- This part takes a breaker's line current from the trip coil to a silver contact tip, and leads the arc into steel plates when the contacts part.
- Datum: middle of the tip's upper face. The tip is 3.4 x 4 mm; the moving contact presses it up with 5.5 N.
- Coil end: 2.8 mm wire lying crosswise, centre 12.9 mm up, its rear 0.6 mm in front.
- An insulating block stands over the tip, from 2.9 mm in front to 1.9 behind and 1.3 to 6.1 up. A wall rises from it, with its rear face 3.0 behind and starting 2.3 up.
- A sloping case wall, from 2.0 in front and 8.4 up to 0.75 in front and 9.55 up, can take upward force.
- First arc plate: front face 6.3 behind, lower edge 4.6 up.
- A plastic striker passes 4.65 in front.
- 50 A continuous, 6 kA fault; 200,000 a year.

The insulating block stands in the straight way from coil to tip, so the strip has to go round it.

- **Strip:** copper, 1.2 x 7 mm, cut and bent in a progressive die with inside radii of one thickness. 50 A over 8.4 mm² is 6 A/mm².
- **Step:** below the coil weld the strip steps 3.6 mm forward, then passes the block with about 0.1 mm to spare in front and below. It still clears the striker by 0.45 mm. The block takes the contact's 5.5 N: the foot meets it after 0.1 mm, when the step is still about 0.1 mm short of the sloping wall.
- **Foot fed from the front:** the current runs rearward to the tip and turns down into the arc. The field of that corner drives the arc rearward, toward the plates.
- **Horn:** behind the tip the strip turns up, 1.6 mm before the first plate, and overlaps it by 5.5 mm. The arc's upper end can climb it into the stack. The horn's slope clears the lower edge of the wall behind the block by 0.09 mm at mid-width, and by 0.06 mm at the strip's edge, where the draft thickens the wall. With the horn's lower bend 0.2 mm further forward, only 0.03 mm is left at mid-width, and the wall's draft uses that up, so they touch.
- **Finish:** silver plating, after the coil is welded on.

The model, in OpenSCAD:

```openscad
// Fixed contact. x runs to the rear, y up and z across.
// The middle of the tip's upper face, the brief's datum, lies at [-25.3, 45.9, 0].

$fn = 96;

STRIP_T = 1.2;
STRIP_W = 7;
PLATE_X = -25.9;
CONTACT = [-25.3, 45.1];
TIP_T = 0.8;
COIL_TURNS = 4;
COIL_PITCH = 2.95;
YOKE_LOW = 57;
YOKE_HIGH = 72.4;
COIL_LOW = (YOKE_LOW + YOKE_HIGH - COIL_TURNS * COIL_PITCH) / 2;

MID_X = PLATE_X + STRIP_T / 2;
FOOT_Y = CONTACT[1] + TIP_T + STRIP_T / 2;
HORN = [[MID_X, 55], [-28.9, 51.9], [-28.9, FOOT_Y]];
FIXED_PATH = concat(
    [[MID_X, COIL_LOW + 1.3]],
    HORN,
    [[-22.6, FOOT_Y], [-21.2, 48.6], [-21.2, 56]]  // the slope clears the wall behind the block
);

function unit(v) = v / norm(v);
function left(v) = [-v[1], v[0]];

// Arc around a corner, at this distance to the left of the path.
function bend_arc(before, here, after, bend, side) =
    let (
        on = unit(here - before),
        off = unit(after - here),
        sweep = atan2(cross(on, off), on * off),
        turn = sign(sweep),
        centre = here + unit(off - on) * bend / cos(sweep / 2),
        start = atan2(on[1], on[0]) - 90 * turn,
        r = bend - turn * side,
        steps = ceil($fn * abs(sweep) / 360)
    )
    [for (i = [0:steps])
        let (a = start + sweep * i / steps)
        centre + r * [cos(a), sin(a)]];

// One edge of the strip, at this distance to the left of the path.
function edge(path, bend, side) =
    let (n = len(path) - 1)
    concat(
        [path[0] + side * left(unit(path[1] - path[0]))],
        [for (i = [1:n - 1])
            each bend_arc(path[i - 1], path[i], path[i + 1], bend, side)],
        [path[n] + side * left(unit(path[n] - path[n - 1]))]
    );

function reverse(points) = [for (i = [len(points) - 1:-1:0]) points[i]];

// Strip that is bent along the path of its middle, with this inside radius.
module strip(path, thickness, width, radius) {
    bend = radius + thickness / 2;
    linear_extrude(height = width, center = true)
        polygon(concat(
            edge(path, bend, thickness / 2),
            reverse(edge(path, bend, -thickness / 2))
        ));
}

strip(FIXED_PATH, STRIP_T, STRIP_W, radius = STRIP_T);
```
